In a delivery robot, each leading castor hangs below an 8 mm deck on four of these posts, set on a 42 mm square. The post fills the 95 mm between the deck's underside and the 3 mm bracket below it, with the castor's 4 mm plate under the bracket. Deck, bracket and castor plate all have 6.6 mm clearance holes on the post's axis. A laden robot of 90 kg standing on two castors puts 440 N on one of them, 22 mm off its swivel, which comes to at most 300 N of compression in one post. It works indoors, out of sight, and we need 16,000 a year.

The length is fixed at 95 mm, and it must be square at both ends, because four posts together set the castor upright. I turn it from 14 mm bright free-cutting steel: the bar keeps its drawn surface, and only facing, a 0.5 mm chamfer and tapping remain. Zinc plating keeps rust off.

Each end has an M6 thread 16 mm deep. An M6 × 16 screw reaches 9 mm into the post after the bracket and castor plate, and 8 mm after the deck, so one screw length serves both ends and never bottoms.

Strength does not set the diameter: 300 N on the 126 mm² left round the thread is 2.4 MPa. What 14 mm gives is a seat of about 98 mm², inside the chamfer, round each 6.6 mm hole. Both ends are alike, so it cannot be fitted upside down.

CAD program (build123d, mm):

```python
"""Castor post."""

from build123d import *

FLOOR_Z = 30
PLATE_T = 3
FLOOR_TOP = FLOOR_Z + PLATE_T
BRIDGE_Z, BRIDGE_T = 100, 4
BRIDGE_TOP = BRIDGE_Z + BRIDGE_T
DECK_Z = 223
DECK_T = 8
DECK_TOP = DECK_Z + DECK_T
CROSS_BAR = (40, 348, 15)
LEADER_Z = 125
LEADER_TOP = LEADER_Z + PLATE_T
WHEEL_D = 140
AXLE_Z = WHEEL_D / 2
AXLE_FLATS = 12
AXLE_BLOCK = (124, 35, 49.5)
BUMP = 20
BUFFER_H = 10
BODY_FLOOR_Z, SHELF_Z, SHELF_T, TOP_PLATE_Z = 332, 591, 3, 851.5
BODY_FLOOR_TOP = BODY_FLOOR_Z + PLATE_T
SHELF_TOP = SHELF_Z + SHELF_T
ROD_D = 12


def rounded(plane, points, radius=0):
    """A polygon with one radius for all corners, or a radius for each."""
    radii = radius if isinstance(radius, (list, tuple)) else [radius] * len(points)
    turn = sum(a[0] * b[1] - b[0] * a[1] for a, b in zip(points, [*points[1:], points[0]]))
    with BuildSketch(plane) as sketch:
        Polygon(*(points if turn > 0 else points[::-1]), align=None)
        for point, r in zip(points, radii):
            if r:
                fillet(sketch.vertices().sort_by_distance((*point, 0))[0], r)
    return sketch.sketch


def pins(plane, points, d, height, mode=Mode.ADD):
    with BuildSketch(plane) as sketch:
        with Locations(*points):
            Circle(d / 2)
    return extrude(sketch.sketch, amount=height, dir=plane.z_dir, mode=mode)


def turned(points, mode=Mode.ADD):
    """A profile of (radius, z), revolved about Z."""
    return revolve(rounded(Plane.XZ, points), Axis.Z, mode=mode)


BLOCK_FOOT = AXLE_Z - AXLE_FLATS / 2 + 1
BLOCK_TOP = BLOCK_FOOT + AXLE_BLOCK[2]
STOP_POST_L = DECK_Z - BLOCK_TOP - BUMP - BUFFER_H
POSTS = {"low": (14, BRIDGE_Z - FLOOR_TOP, 6), "deck": (14, DECK_Z - BRIDGE_TOP, 6), "long": (14, DECK_Z - FLOOR_TOP, 6), "stop": (14, STOP_POST_L, 6), "castor": (14, DECK_Z - LEADER_TOP, 6),
         "neck": (20, BODY_FLOOR_Z - CROSS_BAR[2] - DECK_TOP, 8), "shelf": (ROD_D, SHELF_Z - BODY_FLOOR_TOP, 4), "door": (ROD_D, TOP_PLATE_Z - SHELF_TOP, 4)}
PITCH = {3: 0.5, 4: 0.7, 5: 0.8, 6: 1, 8: 1.25}
POST_THREAD = {4: 12, 6: 16, 8: 20}


def tapped(seats, m, deep):
    """Blind tapped holes, drilled three pitches deeper than the thread."""
    r, end = (m - PITCH[m]) / 2, deep + 3 * PITCH[m]
    hole = turned([(0, 0), (m / 2, 0), (m / 2, -deep), (r, -deep), (r, -end), (0, -end - 0.6 * r)], Mode.PRIVATE)
    add([place * hole for place in seats], mode=Mode.SUBTRACT)


def above(points, z):
    return [Pos(p[0], p[1], z) for p in points]


def below(points, z):
    return [Pos(p[0], p[1], z) * Rot(180, 0, 0) for p in points]


def post(d, length, m):
    with BuildPart() as bar:
        pins(Plane.XY, [(0, 0)], d, length)
        chamfer(bar.edges().filter_by(GeomType.CIRCLE), 0.5)
        tapped(above([(0, 0)], length) + below([(0, 0)], 0), m, POST_THREAD[m])
    return bar.part


result = post(*POSTS['castor'])
```
